Takes warm cooling water from a chamber's roof down into the cabinet below.

Datum: the centre line of a boss on the roof, 15 above the roof's surface. x runs to the back, y to the far side, z up.

- Start: the boss has an upright bore of 12, and the pipe enters it from the back.
- Two ribs cross the way at x 60 and 260, each with a 12 hole on the axis.
- The roof ends at x 400. On the back stands a rib 40 deep, at y 180, up to roof level.
- A hood covers x 403 to 509 and y −215 to 280; its top is at z −88.
- End: pointing down at x 477, y 300, z −818, in a compression fitting for 10 mm tube.
- 5 l/min, at most 2.5 bar. 25 a year.

The fitting fixes a 10 outside diameter. With a 1 wall the bore is 8, and 5 l/min flows at 1.7 m/s. I use 304L, which welds to a stainless boss and doesn't rust in water.

One bent tube avoids joints over the hood. The first leg is straight, so it threads through both rib holes from behind. It starts at x 6, level with the wall of the boss's bore, and turns down at x 415, where it stands 10 clear of the chamber's back.

After a drop of 78 it crosses to the far side, 5 above the hood. This leg runs slantwise, from x 415 to 477, and so passes about 6 behind the rib. The last leg falls 740 to the fitting.

All three bends are right angles at a radius of 30, three times the diameter, so one bending tool does them. The 78 drop leaves 18 straight between two bends for the clamp.

CAD program (CadQuery, mm):

```python
"""Water outlet."""

import cadquery as cq

X = cq.Vector(1, 0, 0)
Z = cq.Vector(0, 0, 1)
PIPE_D, PIPE_WALL, PIPE_R = 10, 1, 30
CAB_H = 800
FLOOR_GAP = 20  # between the floor and the cabinet
TOP = FLOOR_GAP + CAB_H
SEAT_H = 2
SHIM_T = 1
SEAT_Z = TOP + SEAT_H
SHELL_H = 700
SHELL_L = 680
FLANGE_T = 70
RIB_H = 40
RIB_PITCH = 200
SEAL_X, AXIS_Z = 943, SEAT_Z + SHIM_T + RIB_H + SHELL_H / 2
SHELL_X = SEAL_X + FLANGE_T
BACK_X, ROOF_Z = SHELL_X + SHELL_L, AXIS_Z + SHELL_H / 2
HOOP_XS = [SHELL_X + SHELL_L / 2 + k * RIB_PITCH for k in (-1, 0, 1)]
WATER_OUT = (1770, 320)
WATER_END_Z = 760
OUTLET_AT = (HOOP_XS[1] - 60, 20)
OUTLET_LIFT = 15
OUTLET_BEHIND = 15
OUTLET_FALL = 78
OUTLET_BORE = 12


def bent_pipe(*points):
    path = cq.Wire.makePolygon(points).fillet(PIPE_R)
    return (
        cq.Workplane(cq.Plane(origin=points[0], normal=points[1] - points[0]))
        .circle(PIPE_D / 2)
        .circle(PIPE_D / 2 - PIPE_WALL)
        .sweep(path)
    )


OUTLET_RUN = X * (BACK_X + OUTLET_BEHIND - OUTLET_AT[0])
OUTLET_DROP = cq.Vector(*WATER_OUT) - cq.Vector(*OUTLET_AT)
WATER_OUTLET_LINE = [
    X * (OUTLET_BORE / 2),
    OUTLET_RUN,
    OUTLET_RUN - Z * OUTLET_FALL,
    OUTLET_DROP - Z * OUTLET_FALL,
    OUTLET_DROP + Z * (WATER_END_Z - ROOF_Z - OUTLET_LIFT),
]

result = bent_pipe(*WATER_OUTLET_LINE)
```
